An 18 kg battery stands on an 8 mm steel shelf in a mobile truck and is lifted straight up for service. It measures 126 × 265 mm in plan, with edges rounded by 4 mm. A clamp holds it down, but four identical stops, one to a side, must keep it from sliding. Each stands 0.5 mm off the battery, and the one opposite the plugs has a housing wall 1 mm behind it. Tyre grip limits braking to 0.6 g, so one stop sees at most 106 N. An M6 clamp rod stands at the middle of each long side, 67 mm from the battery's centre, and plugs on one short side begin 47 mm above the shelf. The truck works indoors, and 800 stops are needed a year.

At 106 N almost any upright edge would do, so the stop is the simplest one: a strip of S235, 90 long, 20 high and 6 thick, laser cut and welded to the shelf. Held only at its two ends, with the force midway between them, it bends by 106 × 90/4/(20 × 6²/6) = 20 MPa at most. The 6 mm is for a sound weld on the 8 mm shelf. That weld runs across the two ends only: a bead along the inner face would foul the battery, and behind one stop there is no room for any. With a throat of 3 mm the two end welds see 106 × 20/(2 × 3 × 6²/6) = 59 MPa, which S235 bears easily.

A height of 20 reaches well above the battery's 4 mm rounding and stays 27 mm below the plugs. Its length of 90 keeps the battery from turning, yet fits beside the clamp rod on a long side when set 66 mm off the middle. There it ends 21 mm short of the rod's axis.

The upper corners are rounded by 5 mm for hands. The long top edges stay square; as the battery is lowered in, its own 4 mm rounding leads it past them.

CAD program (build123d, mm):

```python
"""Battery stop."""

from build123d import *

PIN_D = 25
BUSH_D = 28
SMALL_PIN_D = 20
SMALL_BUSH_D = 23
CYLINDER_HOLE = 25.25
FITS = (PIN_D, BUSH_D, SMALL_PIN_D, SMALL_BUSH_D, CYLINDER_HOLE)
LEAD_IN = 0.5
BATTERY_STOP = (90, 6, 20)


def outline(*corners):
    """A polygon; a third number rounds that corner."""
    with BuildSketch() as sketch:
        Polygon(*[c[:2] for c in corners], align=None)
        for c in corners:
            if len(c) > 2 and c[2]:
                fillet(sketch.vertices().sort_by_distance((c[0], c[1], 0))[0], c[2])
    return sketch.sketch


def mouths(part):
    """The edges of all bores that take a pin or a bush."""
    return part.edges().filter_by(GeomType.CIRCLE).filter_by(lambda e: e.is_closed and round(2 * e.radius, 2) in FITS)


def upright_plate(shape, t, holes=()):
    """A plate that stands along x, centred on y = 0; holes: (x, z, diameter)."""
    with BuildPart() as plate:
        with BuildSketch(Plane.XZ):
            add(shape)
            for x, z, d in holes:
                with Locations((x, z)):
                    Circle(d / 2, mode=Mode.SUBTRACT)
        extrude(amount=t / 2, both=True)
        if mouths(plate):
            chamfer(mouths(plate), LEAD_IN)
    return plate.part


long, t, high = BATTERY_STOP

result = upright_plate(outline((-long / 2, 0), (long / 2, 0), (long / 2, high, 5), (-long / 2, high, 5)), t)
```
